A servo motor's front ball bearing is carried by an aluminium flange that runs hot. This part lies between the two and keeps the bearing's seat round and tight.

- Bearing: steel outer ring, 80 mm across and 18 wide, resting on a shoulder in the flange (the datum).
- Flange boss: 102 across, with its face 17.85 from the shoulder. It will be bored to suit this part, within ±0.017.
- Six M3 threads stand in the boss on a circle of 94, so the part must stay within 89 across.
- Another piece clamps the bearing from behind and must not touch this part first.
- Load: 1,100 N across the axis, turning torque negligible.
- Everything warms by 80 K, and the part may not come loose.
- 3,000 a year.

The seat has to grow with the bearing, so the sleeve is steel. In bare aluminium, 80 K would open an 80 mm seat by about 80 x 80 x 10e-6 = 0.06 more than the ring grows.

S355 tube is turned to 86.1 outside for a boss bored to 86. Of that 0.1 grip, warming takes about 0.07. With the boss at +0.017 and the sleeve at −0.011 almost nothing is left, but the fit does not open. The wall of 3.05 leaves 2.5 of aluminium beside the M3 threads.

The length of 17.85 ends level with the boss, below the bearing's rear face, so the clamp lands on the bearing. A 0.5 lead-in outside starts the sleeve into the warmed boss, and one in the bore at the other end starts the bearing. Shrinking squeezes the bore, so it is honed to 80 afterwards, in place. The sleeve yields by a little over 0.04 of the 0.1 grip and the boss by the rest, so when warming takes 0.07 of the grip, the bore springs back by about 0.07 x 0.44 = 0.03. The hot seat thus still opens by 0.03 more than the ring grows, half as much as in bare aluminium, and the clamp has to keep the ring from creeping.

CAD program (CadQuery, mm):

```python
"""Front bearing sleeve."""

import cadquery as cq

LEAD_IN = 0.5
FRONT_BEARING, FRONT_BEARING_Z = (40, 80, 18), 12  # 6208
FRONT_SLEEVE_D = 86
SLEEVE_FIT = 0.1
RETAINER_NIP = 0.15
RETAINER_Z = FRONT_BEARING_Z + FRONT_BEARING[2]
FRONT_BOSS_Z = RETAINER_Z - RETAINER_NIP

FRONT_SLEEVE = (FRONT_SLEEVE_D + SLEEVE_FIT, FRONT_BEARING[1], FRONT_BOSS_Z - FRONT_BEARING_Z)


def bearing_sleeve(outer, bore, length):
    """Shrunk into its boss with the end at z = 0 first, and honed there; the bore is drawn as honed."""
    return (
        cq.Workplane("XZ")
        .polyline([
            (bore / 2, 0),
            (outer / 2 - LEAD_IN, 0),
            (outer / 2, LEAD_IN),
            (outer / 2, length),
            (bore / 2 + LEAD_IN, length),
            (bore / 2, length - LEAD_IN),
        ])
        .close()
        .revolve(360, (0, 0, 0), (0, 1, 0))
    )


result = bearing_sleeve(*FRONT_SLEEVE)
```
